A sail servo reads its output angle with a potentiometer on the output's own axis. This small part joins the two. Any play in it becomes an error in the sail's angle, and the two must only go together at one angle. Heights are from the mouth of the output gear's socket, upward.
1. Socket: 4.8 mm across with one flat 1.6 mm from the axis, 2.2 deep, with a 0.3 mm radius round its floor.
2. Potentiometer shaft: plastic, 3 mm across with one flat 0.5 mm from the axis. It enters from below up to height 2.0. Its flat faces the same way as the socket's.
3. A fixed post ends 0.2 mm below the mouth.
4. It carries only the potentiometer's own friction, over 140° of swing.
5. The shaft must push in by hand when the gear is lowered on to it. 20,000 a year.

The torque is tiny; fit is everything. I mould it in acetal, which gives a little under a press fit and slides easily on the shaft.

Outside it is a D, 4.85 mm across, so it presses into the 4.8 mm socket and stays there. Inside is a second D for the shaft, with its flat on the same side. With one flat each, gear and potentiometer can meet at one angle only.

A bore tight enough to have no play would be hard to push on blind. So the inner flat stands 0.05 mm clear of the shaft's, and two small crush ribs on it, 1.5 mm apart, take up that gap. They have tapered starts, and the bore's mouth has a 0.3 mm chamfer, so the shaft finds its way before the ribs bite.

The round of the bore is 3.1 mm, because pressing the coupler into its socket closes it by about 0.05 mm. At 3.0 mm, the shaft's own size, it would then grip the shaft all round, too tightly to push in blind by hand. At 3.1 mm about 0.05 mm of play is left, and the ribs push the shaft across by half of that, 0.025 mm. So they reach 0.1 mm past the line of the shaft's flat, and still bite by about 0.075 mm.

The height of 2.2 mm fills the socket and keeps clear of the post. A 0.3 mm chamfer on top clears the radius in the socket's floor.

The part in CadQuery (millimetres):

```python
"""Coupler. Turns the potentiometer. One flat outside and one inside let it fit at one angle only; two crush ribs take up the shaft's play."""

import math

import cadquery as cq

LEAD_IN = 0.3
COUPLER_D = 4.8
COUPLER_FLAT = 1.6
COUPLER_H = 2.2
CRUSH_R = 0.3
CRUSH = 0.05
BORE_PLAY = 0.1  # on the bore's diameter; pressing the coupler into its socket closes half of it
POT_SHAFT_D = 3
POT_FLAT = 0.5


def flatted(d, flat):
    """A D section: a circle with one flat, that far from its centre toward -x."""
    y = math.sqrt((d / 2) ** 2 - flat**2)
    return cq.Workplane("XY").moveTo(-flat, -y).threePointArc((d / 2, 0), (-flat, y)).close()


rib_x = 2 * CRUSH - CRUSH_R - POT_FLAT
ribs = (
    cq.Workplane("XY", origin=(0, 0, LEAD_IN))
    .pushPoints([(rib_x, -POT_SHAFT_D / 4), (rib_x, POT_SHAFT_D / 4)])
    .circle(CRUSH_R)
    .extrude(COUPLER_H - LEAD_IN)
    .faces("<Z")
    .edges()
    .chamfer(4 * CRUSH)  # the rib starts below the bore's flat
)

coupler = (
    flatted(COUPLER_D + CRUSH, COUPLER_FLAT)
    .extrude(COUPLER_H)
    .faces(">Z")
    .edges()
    .chamfer(LEAD_IN)
    .cut(flatted(POT_SHAFT_D + BORE_PLAY, POT_FLAT + CRUSH).extrude(COUPLER_H))
)
bore_mouth = coupler.faces("<Z").val().innerWires()[0]
coupler = coupler.newObject(bore_mouth.Edges()).chamfer(LEAD_IN).union(ribs)

result = coupler
```
